Three of these carry current from a motor's winding board, through the housing wall, to the cores of the power lead. Heights are from the shaft axis.

- Board: its solder pads face the rear, centred 34.6 mm high; the board's rim is 36.4 mm high; the joint is potted later
- Wall: a plastic block from 37.9 to 41.2 mm high, with an upright square hole of 0.88 mm centred 0.5 mm behind the board's face; the part must hold in it by itself during soldering
- Lead core: arrives level from the front, 44.8 mm high, and is soldered by hand
- Barriers leave 2.6 mm of width above the block
- Current: 3.8 A rated, 13.9 A peak
- Yearly need: 300,000

Round brass wire, bent once and tinned, does the whole job without a joint of its own. At 1 mm diameter it carries 3.8 / 0.785 = 4.8 A/mm². It is also 0.12 mm wider than the square hole, so it bites into the four flats while the corners stay free. If the foot were cut square, its edge would stand 0.06 mm over each flat and shave the plastic that has to grip the pin. So the foot has a chamfer of 0.2 mm all round, which leaves a 0.6 mm tip to enter the hole.

The straight leg starts 31.5 mm above the axis. Its axis runs half a diameter off the board's face, so the wire lies flat along the board over at least 4.5 mm above the chamfer, and does not pass through it.

Above the block it turns forward with a 1.5 mm radius and ends in a level straight of 2.5 mm. The core of the lead is laid along that and soldered in line. At 1 mm, the wire leaves 0.8 mm to the barrier on each side.

The part in FreeCAD (millimetres):

```python
"""Phase pin. Its foot is soldered flat on the connection board, and a core of the lead along its forward leg"""

import FreeCAD as App
import Part
from FreeCAD import Vector

PIN_D = 1
LEAD_Y = 44.8
PHASE_PIN_FOOT = 31.5
PHASE_PIN_R = 1.5
PHASE_PIN_LEG = 2.5

bend_z = LEAD_Y - PHASE_PIN_R

foot = Part.makeCylinder(PIN_D / 2, bend_z - PHASE_PIN_FOOT, Vector(0, 0, PHASE_PIN_FOOT))
foot_edges = [e for e in foot.Edges if e.BoundBox.ZMax < PHASE_PIN_FOOT + 0.01]
foot = foot.makeChamfer(0.2, foot_edges)  # leads the foot into the block's square hole

section = Part.Face(Part.Wire(Part.Circle(Vector(0, 0, bend_z), Vector(0, 0, 1), PIN_D / 2).toShape()))
bend = section.revolve(Vector(-PHASE_PIN_R, 0, bend_z), Vector(0, -1, 0), 90)

leg = Part.makeCylinder(PIN_D / 2, PHASE_PIN_LEG, Vector(-PHASE_PIN_R, 0, LEAD_Y), Vector(-1, 0, 0))

pin = foot.multiFuse([bend, leg]).removeSplitter()

result = pin
Part.show(result)
```
